We need the shaft of a small outrunner motor that carries a drone's propeller below it, 32,000 a year. It centres the rotor and takes no drive torque, since the propeller's hub is screwed to the rotor's bell. It runs at up to 4,300 rpm, in rain.

Depths in mm below the motor's mounting face:
- two bearings, 8 mm bore, at 4.5 to 9.5 and 15 to 20
- the bell, with an 8 mm bore from 20 to 29, to be held fast
- the propeller's hub, with an 11 mm bore from 29 to 33, which comes off for service and must go back on centre
- a plate under the blades, at 42.5, not to be touched

Above the upper bearing lies a wave washer that gives 20 N of preload at a height of 0.7. A washer of 11 x 0.8 with an M3 screw has to squeeze it to that height.

Bell and hub must run true to the bearings, so it is a turned part, with the bearing seats, bell seat and collar cut in one chucking. Stainless 303 stands the rain and machines freely.

The top ends at 3.8 mm, 0.7 mm above the upper bearing. The washer bottoms on the shaft's end, so the wave washer always gets its 0.7 mm, however hard the screw is tightened. The M3 thread is 6.5 mm deep.

The bearing seats measure 7.98 mm, a light fit for retaining compound. Below them the shaft steps up to 8.04 mm, a press fit over 8.2 mm of the bell's bore. A 10.96 mm collar stops the pressing at the bell's lower face and then centres the hub. An 8 mm stub goes on down to 40.6 mm, clear of the plate.

The model, in build123d:

```python
"""Rotor shaft. Pressed into the bell; its collar centres the propeller hub. The washer screwed on its end squeezes a wave washer, which preloads both bearings."""

import math
from collections import namedtuple
from build123d import *

BELL_FOOT = -29
SHAFT_D = 8
BEARING_Z = (-9.5, -20)
SHAFT_TOP = -3.8
SHAFT_COLLAR = 11
HUB_T = 4
ROOT_T = 6.5
WASHER_T = 1
BLADE_SPRING_T = 2
HUB_FOOT = BELL_FOOT - HUB_T
BLADE_Z = HUB_FOOT - WASHER_T - ROOT_T / 2
PLATE_TOP = BLADE_Z - ROOT_T / 2 - BLADE_SPRING_T
CUT = Mode.SUBTRACT
DOWN = (0, 0, -1)


def cos(degrees):
    return math.cos(math.radians(degrees))


def tan(degrees):
    return math.tan(math.radians(degrees))


def outline(corners, inset=0):
    """A sketch through corners (x, y) or (x, y, radius), drawn inward by inset."""
    points = [Vector(c[0], c[1]) for c in corners]
    hand = math.copysign(1, sum(a.cross(b).Z for a, b in zip(points, points[1:] + points[:1])))
    turns = []
    for k, corner in enumerate(corners):
        come, go = (points[k] - points[k - 1]).normalized(), (points[(k + 1) % len(points)] - points[k]).normalized()
        inward = Vector(-come.Y - go.Y, come.X + go.X) * (hand / (1 + come.dot(go)))
        tip, bend = points[k] + inward * inset, come.get_angle(go)
        if len(corner) < 3 or not corner[2]:
            turns.append([tip])
            continue
        radius = max(corner[2] - math.copysign(1, come.cross(go).Z * hand) * inset, 0.2)
        run, rise = radius * tan(bend / 2), radius * (1 / cos(bend / 2) - 1)
        turns.append([tip - come * run, tip + (go - come).normalized() * rise, tip + go * run])
    edges = []
    for turn, following in zip(turns, turns[1:] + turns[:1]):
        if len(turn) == 3:
            edges.append(Edge.make_three_point_arc(*turn))
        if (following[0] - turn[-1]).length > 1e-6:
            edges.append(Edge.make_line(turn[-1], following[0]))
    return Face(Wire(edges))


def turned(profile, axis="Z", mode=Mode.ADD):
    """Revolves a profile of (diameter, place on the axis[, corner radius])."""
    if axis == "Z":
        add(Solid.revolve(Plane.XZ * outline([(d / 2, *rest) for d, *rest in profile]), 360, Axis.Z), mode=mode)
    else:
        add(Solid.revolve(outline([(at, d / 2, *rest) for d, at, *rest in profile]), 360, Axis.X), mode=mode)


COARSE_PITCH = {2: 0.4, 2.5: 0.45, 3: 0.5, 4: 0.7}
Drilling = namedtuple("Drilling", "at along d depth thread", defaults=[0])  # thread: its length, if the hole is tapped


def tapped(at, along, size, length):
    return Drilling(tuple(at), tuple(along), size, length + 4 * COARSE_PITCH[size], length)


def drill(holes):
    """Cuts drilled and tapped holes, each with the drill's point."""
    tools = []
    for at, along, d, depth, thread in holes:
        core = (d - COARSE_PITCH[d] if thread else d) / 2
        mouth = [(d / 2, 0), (d / 2, thread), (core, thread)] if thread else [(core, 0)]
        section = Plane.XZ * outline([(0, 0), *mouth, (core, depth), (0, depth + core / tan(59))])
        tools.append(Plane(at, z_dir=along) * Solid.revolve(section, 360, Axis.Z))
    add(tools, mode=CUT)


BASE_FOOT = BEARING_Z[1]
SHAFT_FOOT, JOURNAL_D, SHAFT_PRESS_D = PLATE_TOP + 1.9, SHAFT_D - 0.02, SHAFT_D + 0.04
SHAFT_UPPER = [(SHAFT_D - 0.8, SHAFT_TOP), (JOURNAL_D, SHAFT_TOP - 0.4), (JOURNAL_D, BASE_FOOT), (SHAFT_PRESS_D, BASE_FOOT - 0.8), (SHAFT_PRESS_D, BELL_FOOT),
               (SHAFT_COLLAR - 0.04, BELL_FOOT), (SHAFT_COLLAR - 0.04, HUB_FOOT + 0.5)]
SHAFT_LOWER = [(SHAFT_COLLAR - 1, HUB_FOOT), (SHAFT_D, HUB_FOOT), (SHAFT_D, SHAFT_FOOT + 0.5), (SHAFT_D - 1, SHAFT_FOOT)]
SHAFT_HOLE = tapped((0, 0, SHAFT_TOP), DOWN, 3, 6.5)

with BuildPart() as shaft:
    turned([(0, SHAFT_TOP), *SHAFT_UPPER, *SHAFT_LOWER, (0, SHAFT_FOOT)])
    drill([SHAFT_HOLE])

result = shaft.part
```
